This is the housing between the last two axes of a welding robot. It tilts on one reducer and carries the motor and reducer that turn the torch. Datum: where the two axes cross; x along the torch drive, y along the tilt axis.

- Tilt reducer's output: a Ø62 disc facing +y at y = −48, with eight M4 threads on a 46 mm circle. Peak torque 56 N m. A Ø20 cable tube is pressed in at its centre.
- The forearm's side is at y = −50; it is recessed only round the reducer.
- Torch drive, inserted from the front: spigot Ø72, 25 mm long, behind a Ø96 flange seated at x = 96, with four M4 screws on an 85 mm circle. Behind it a motor 40 mm square reaches back to x = −39.
- Two leads run from the tube to the motor's sockets and must be reachable.
- A 2 mm hexagon key must get in from +y at x = 81.
- Keep within 100 mm of the tilt axis toward the rear.
- With the tilt axis at zero, a Ø6 gauge pin comes through the forearm along y, at x = −47, z = −29.
- Spatter, dust; 1,500 a year.

A box that carries bearings' loads, with a large hollow and few machined faces, suits gravity die casting in A356. It is light, which matters at the end of an arm.

The box is 82 mm wide and open on its +y side. The core is carried there, and leads and motor sockets are reached there. Four M3 threads take a cover. The hollow runs back to x = −42, just past the motor, and the rear corner, rounded 14 mm, swings at √(47.6² + 30²) + 14 = 70 mm.

Toward the forearm the side stops at y = −41, 9 mm clear, and the front collar at −48, 2 mm clear. Only a round boss, about Ø72, goes on to −50, where a Ø62 seat 2 mm deep centres the body on the output disc. The floor under the eight screws is 10 mm thick. At peak torque each carries 56 ÷ 0.023 ÷ 8 = 304 N by friction, within reach of an M4 clamped with 4 kN.

In front the box grows into a Ø96 collar with a Ø72 bore and four M4 threads. An M4 thread at x = 81 lets the key in and is then plugged. A Ø6 blind hole takes a gauge pin for zeroing the tilt axis.

CAD program (FreeCAD, mm):

```python
"""Wrist body."""

import math
import FreeCAD as App
import Part
from FreeCAD import Vector

X, Y = Vector(1, 0, 0), Vector(0, 1, 0)

DRAFT = 2
STOCK = 2.5
LEAD = 0.5
ORIGIN_PIN, ORIGIN_DEPTH = 6, 10
WAVE_PILOT = 2
J5_OUT_D = 62
J5_TUBE = 20
J5_GRIP = 10
J5_ORIGIN = (-47, -29)
WRIST_HALF = 41
WRIST_OUTLINE = ((-66, -44, 14), (90, -44, 8), (90, 43, 8), (-10, 43, 40), (-46, 28, 24))  # x, z, radius
WRIST_ROOM = ((-42, -30, 12), (75, -30, 8), (75, 30, 8), (-24, 30, 16), (-42, 22, 8))
WRIST_FACE = 96  # x
WRIST_COLLAR = ((0, 80), (44, 82), (48, 86), (48, WRIST_FACE), (0, WRIST_FACE))  # radius, x
WRIST_OUTPUT = -48  # y
J6_CUP = 72
WRIST_COVER_SCREWS = ((-48, -31), (8, 34), (66, 34), (66, -34.5))  # x, z
KEY_PLUG_X = 81


def ring(pcd, count, start=0):
    angles = [math.radians(start + 360 * k / count) for k in range(count)]
    return [(pcd / 2 * math.cos(a), pcd / 2 * math.sin(a)) for a in angles]


def outline(corners, y, inset=0):
    """The wire at height y with corners (x, z, radius), counterclockwise in x and z, drawn in by inset."""
    spots, turns = [Vector(x, y, z) for x, z, _ in corners], []
    for k, (_, _, radius) in enumerate(corners):
        before = spots[k] - spots[k - 1]
        after = spots[(k + 1) % len(spots)] - spots[k]
        room = 0.498 * min(before.Length, after.Length)
        come, go = before.normalize(), after.normalize()
        half = come.getAngle(go) / 2
        inward = Vector(0, -1, 0).cross(come + go).normalize()
        radius = max(min(radius, room / math.tan(half)) - inset, 0.5)
        spot = spots[k] + inward * (inset / math.cos(half))
        run = radius * math.tan(half)
        turns.append((spot - come * run, spot + inward * (radius * (1 / math.cos(half) - 1)), spot + go * run))
    edges = []
    for (start, middle, end), following in zip(turns, turns[1:] + turns[:1]):
        edges.append(Part.Arc(start, middle, end).toShape())
        edges.append(Part.LineSegment(end, following[0]).toShape())
    return Part.Wire(edges)


def slab(corners, y, edge=0):
    """A drafted body from the outline at y = 0 to height y, with its far edge rounded."""
    inset = abs(y) * math.tan(math.radians(DRAFT))
    body = Part.makeLoft([outline(corners, 0), outline(corners, y, inset)], True, True)
    if not edge:
        return body
    rim = [e for e in body.Edges if abs(e.CenterOfMass.y - y) < 1e-4]
    return body.makeFillet(edge, rim)


def drum(section, point, direction):
    """A body of revolution from corners (radius, distance along the direction)."""
    points = [Vector(r, 0, z) for r, z in section]
    face = Part.Face(Part.makePolygon(points + points[:1]))
    solid = face.revolve(Vector(0, 0, 0), Vector(0, 0, 1), 360)
    solid.Placement = App.Placement(point, App.Rotation(Vector(0, 0, 1), direction))
    return solid


def bore(d, depth, lead, point, direction):
    r, mouth = d / 2, d / 2 + lead
    return drum(((0, -1), (mouth, -1), (mouth, 0), (r, lead), (r, depth), (0, depth)), point, direction)


def tap(d, core, tapped, drilled, point, direction):
    r, core = d / 2, core / 2
    return drum(((0, -1), (r, -1), (r, tapped), (core, tapped), (core, drilled), (0, drilled)), point, direction)


# wrist skin
skin = slab(WRIST_OUTLINE, -WRIST_HALF, 5).multiFuse([
    slab(WRIST_OUTLINE, WRIST_HALF + STOCK),
    drum(WRIST_COLLAR, Vector(0, 0, 0), X),
    Part.makeCone(36, 35, 2 - WRIST_HALF - WRIST_OUTPUT + WAVE_PILOT + STOCK, Vector(0, 2 - WRIST_HALF, 0), -Y),
]).removeSplitter()

# wrist room
floor = WRIST_OUTPUT + J5_GRIP + STOCK
room = Part.Face(outline(WRIST_ROOM, floor)).extrude(Y * (WRIST_HALF + 8 - floor))

# cover face and J5 boss
flats = [
    Part.makeBox(165, 60, 116, Vector(-80, WRIST_HALF, -58)),
    Part.makeBox(76, 5, 76, Vector(-38, WRIST_OUTPUT - WAVE_PILOT - 5, -38)),
]
body = skin.cut(room).cut(flats)

bores = [
    # J6 housing seat
    bore(J6_CUP, 35, LEAD, Vector(WRIST_FACE, 0, 0), -X),
    # J5 output seat
    bore(J5_OUT_D, WAVE_PILOT, LEAD, Vector(0, WRIST_OUTPUT - WAVE_PILOT, 0), Y),
    # J5 bolt face
    Part.makeCylinder(28, STOCK + 1, Vector(0, WRIST_OUTPUT + J5_GRIP, 0), Y),
    # cable tube seat
    bore(J5_TUBE, J5_GRIP + 1, LEAD, Vector(0, WRIST_OUTPUT, 0), Y),
    # J5 origin hole
    bore(ORIGIN_PIN, ORIGIN_DEPTH, 0.3, Vector(J5_ORIGIN[0], -WRIST_HALF, J5_ORIGIN[1]), Y),
]
# J5 output holes
bores += [Part.makeCylinder(4.5 / 2, J5_GRIP + 2, Vector(x, WRIST_OUTPUT - 1, z), Y) for x, z in ring(46, 8, 22.5)]

# wrist cover M3, J6 housing M4, key plug M4
threads = [tap(3, 2.5, 8, 9, Vector(x, WRIST_HALF, z), -Y) for x, z in WRIST_COVER_SCREWS]
threads += [tap(4, 3.3, 10, 12, Vector(WRIST_FACE, y, z), -X) for y, z in ring(85, 4, 45)]
threads.append(Part.makeCylinder(2, 9, Vector(KEY_PLUG_X, WRIST_HALF + 1, 0), -Y))

result = body.cut(bores).cut(threads).removeSplitter()
Part.show(result)
```
